- Datum: the seat of a cryopump's relief valve, measured outward along its axis. This part backs the valve's spring, guides and stops the poppet, and lets the gas out.
- Valve body: male thread M20 x 1 from 0 to −7 mm, an 18.5 mm undercut to −9, then the flat face of a 40 mm disc.
- Poppet, when shut: head 18.8 mm across with four flats, up to 5 mm; stem 6.5 mm across to 18 mm, then 3.8 mm across to 28 mm. It lifts 4 mm.
- Spring: 8 mm outside, 0.5 mm wire, on the head. It must be held at 17 mm long, where it gives 1.7 N.
- Gas arrives through an 8 mm bore at less than 20 kPa gauge.
- Works in any attitude, up to 70 °C. The seat is wiped clean at service.
- Free room: 75 mm outward, 40 mm across.
- 300 a year.

The valve's opening pressure depends on the spring's length, so the cap must always end up at the same height. Its rim therefore screws down onto the body's disc, which puts the inner floor 22 mm above the seat: 17 mm of spring on a 5 mm head. The stem's shoulder, at 18 mm, meets the same floor after 4 mm of lift.

The poppet is guided twice, by a 19 mm bore round its head and a 4 mm hole round its stem. Each leaves 0.1 mm a side, so the poppet lands square in any attitude. The floor is 7 mm thick to give the stem a long guide.

Six 5 mm vents are centred 9 mm above the seat, level with the top of the fully lifted head. Their upper halves alone give 59 mm², more than the 50 mm² of the supply bore.

It is turned from 304L bar, with the vents drilled in an indexing jig, and unscrews for cleaning.

CAD program (CadQuery, mm):

```python
"""Relief cap."""

import cadquery as cq


def steps(z, *lands):
    """Outline [(r, z), ...] of a round piece that starts at z; each land is (diameter, z of its end)."""
    outline = []
    for d, end in lands:
        outline += [(d / 2, z), (d / 2, end)]
        z = end
    return outline


SIX = range(0, 360, 60)
RELIEF_CAP_OUT = steps(-9, (25, 29))
RELIEF_CAP_IN = steps(-9, (20, 2), (19, 22), (4, 29))
CAP_VENT, CAP_VENT_Z = 5, 9


def turned(outline):
    points = [(0, outline[0][1]), *outline, (0, outline[-1][1])]
    return cq.Workplane("XZ").polyline(points).close().revolve(360, (0, 0), (0, 1))


cap = turned(RELIEF_CAP_OUT).faces(">Z").edges().chamfer(1).cut(turned(RELIEF_CAP_IN))

vent = cq.Workplane("YZ", origin=(0, 0, CAP_VENT_Z)).circle(CAP_VENT / 2).extrude(15)
for angle in SIX:
    cap = cap.cut(vent.rotate((0, 0, 0), (0, 0, 1), angle))

result = cap
```
